This is the body of a plug-in laser head, 3,000 a year, which the user slides up and down in a holder 51 mm wide and clamps by hand: a 6.5 mm pad presses on the middle of its front with about 190 N, and 45° flanks in the holder meet its two rear corners, on an outline 50 mm wide and 55 mm deep. From the middle of its lower end (y to the rear, z up), a heat sink 44 mm wide lies against the inside of the rear wall at y 24.5, with M3 threads at x 0, z 43.5 and 88.5; a board's plugs end at z 147, and a socket hangs 11.5 mm below the top cover. M3 screws at x ±21, y ±23.5 hold the top cover, and the same ones except the front left hold a shield below; smoke surrounds it.

The head slides, so it needs one constant outline over its length, and that is what an extrusion in aluminium 6063-T6 gives. The rear corners are bevelled by 2.5 mm, so that the holder's flanks centre the head as the pad pushes it back.

Front and rear walls are 3 mm thick. The front takes the pad's 190 N, and the rear takes countersunk M3 heads, which sink 1.7 mm and would break through the 1.5 mm side walls. The sides carry little, and being thin they leave 47 mm inside for the heat sink and its air.

The screw ports in the corners are part of the section. Each is open to the inside by a narrow slit, so the die needs no thin separate cores, and only the ends are tapped.

A length of 162 mm leaves about 3 mm between the board's plugs and the socket. A shallow groove, 7.5 mm wide, marks the top of the front.

The part in FreeCAD (millimetres):

```python
"""Module shell."""

import math
import FreeCAD as App
import Part
from FreeCAD import Vector

FRONT = Vector(0, -1, 0)
DOWN = Vector(0, 0, -1)
UP = Vector(0, 0, 1)
CLEAR = {2: 2.4, 3: 3.4, 4: 4.5}  # clearance holes
SINK = {3: 6.8, 4: 9.0}  # countersinks for ISO 10642
EDGE, CORNER, DIE_R = 0.5, 1, 0.4  # bright chamfers; upright corners; least radius of an extrusion die
VEE = 2.5  # the pad presses the module's bevelled rear corners into the holder's V, which centres it
MODULE_W = 50
MODULE_D = 55
MODULE_H = 190
SHIELD_H = 26.5
GRILLE_T = 1.5
SHELL_H = MODULE_H - SHIELD_H - GRILLE_T
SHELL_WALL = (1.5, 3)
SHELL_PORT = (21, 23.5)
SHELL_BOSS = 2.8
GROOVE = (7.5, 25, 1)
SINK_Z = 50
SINK_SCREW_Z = (20, 65)


def outline(corners):
    """A flat shape through corners (u, v, radius)."""
    points = [Vector(u, v, 0) for u, v, r in corners]
    arcs = []
    for i, (u, v, r) in enumerate(corners):
        p = points[i]
        back = (points[i - 1] - p).normalize()
        ahead = (points[(i + 1) % len(points)] - p).normalize()
        half = back.getAngle(ahead) / 2
        reach = r / math.tan(half)
        middle = p + (back + ahead).normalize() * (r / math.sin(half) - r)
        arcs.append((p + back * reach, middle, p + ahead * reach))
    edges = []
    for i, arc in enumerate(arcs):
        edges.append(Part.LineSegment(arcs[i - 1][2], arc[0]).toShape())
        edges.append(Part.Arc(*arc).toShape())
    return Part.Face(Part.Wire(edges))


def oblong(u0, u1, v0, v1, r=0):
    return [(u0, v0, r), (u1, v0, r), (u1, v1, r), (u0, v1, r)]


def mirrored(half):
    """The corners of one half, and the same mirrored in u."""
    return half + [(-u, *rest) for u, *rest in half[::-1]]


def quartered(quarter):
    """The corners of one quarter, mirrored in v and in u."""
    return mirrored([(u, -v, *rest) for u, v, *rest in quarter[::-1]] + quarter)


def grid(us, vs):
    return [(u, v) for u in us for v in vs]


def both(size):
    return (-size / 2, size / 2)


def screw_port(u, v, slit, shield):
    """An open M3 port of an extrusion: the tap's core, its slit towards `slit` degrees, and the threads at its ends."""
    tools = [
        Part.makeCylinder(1.25, SHELL_H),
        Part.makeBox(4.5, 1.3, SHELL_H, Vector(0, -1.3 / 2, 0)),
        Part.makeCylinder(3 / 2, 7.5, Vector(0, 0, SHELL_H - 7.5)),
    ]
    if shield:
        tools.append(Part.makeCylinder(3 / 2, 8))
    port = tools[0].multiFuse(tools[1:])
    port.rotate(Vector(0, 0, 0), UP, slit)
    port.translate(Vector(u, v, 0))
    return port


MODULE_OUTLINE = mirrored([(MODULE_W / 2, -MODULE_D / 2, CORNER), (MODULE_W / 2, MODULE_D / 2 - VEE, CORNER), (MODULE_W / 2 - VEE, MODULE_D / 2, CORNER)])
SHELL_INNER = (MODULE_W / 2 - SHELL_WALL[0], MODULE_D / 2 - SHELL_WALL[1])
SHELL_PORTS = grid(*[both(2 * s) for s in SHELL_PORT])
SHIELD_PORTS = SHELL_PORTS[1:]  # the shield has no screw at the front left
GROOVE_OUTLINE = oblong(*both(GROOVE[0]), SHELL_H - GROOVE[1], SHELL_H + 6, 3.2)


def module_room():
    (w, d), (x, y) = SHELL_INNER, [s - SHELL_BOSS for s in SHELL_PORT]
    return quartered([(w, y, DIE_R), (x, y, 2.5), (x, d, DIE_R)])


shell = outline(MODULE_OUTLINE).extrude(UP * SHELL_H)
shell = shell.makeChamfer(EDGE, [e for e in shell.Edges if e.CenterOfMass.z < 1e-3])
shell = shell.cut(outline(module_room()).extrude(UP * SHELL_H))

for x, y in SHELL_PORTS:
    slit = math.degrees(math.atan2(-y / abs(y), -x / abs(x)))
    shell = shell.cut(screw_port(x, y, slit, (x, y) in SHIELD_PORTS))

groove = outline(GROOVE_OUTLINE).extrude(DOWN * GROOVE[2])
groove.rotate(Vector(0, 0, 0), Vector(1, 0, 0), 90)
groove.translate(Vector(0, -MODULE_D / 2, 0))
shell = shell.cut(groove)

for z in SINK_SCREW_Z:
    mouth = Vector(0, MODULE_D / 2, SINK_Z - SHIELD_H + z)
    shell = shell.cut(Part.makeCylinder(CLEAR[3] / 2, SHELL_WALL[1], mouth, FRONT))
    shell = shell.cut(Part.makeCone(SINK[3] / 2, 0, SINK[3] / 2, mouth, FRONT))

result = shell.removeSplitter()
Part.show(result)
```
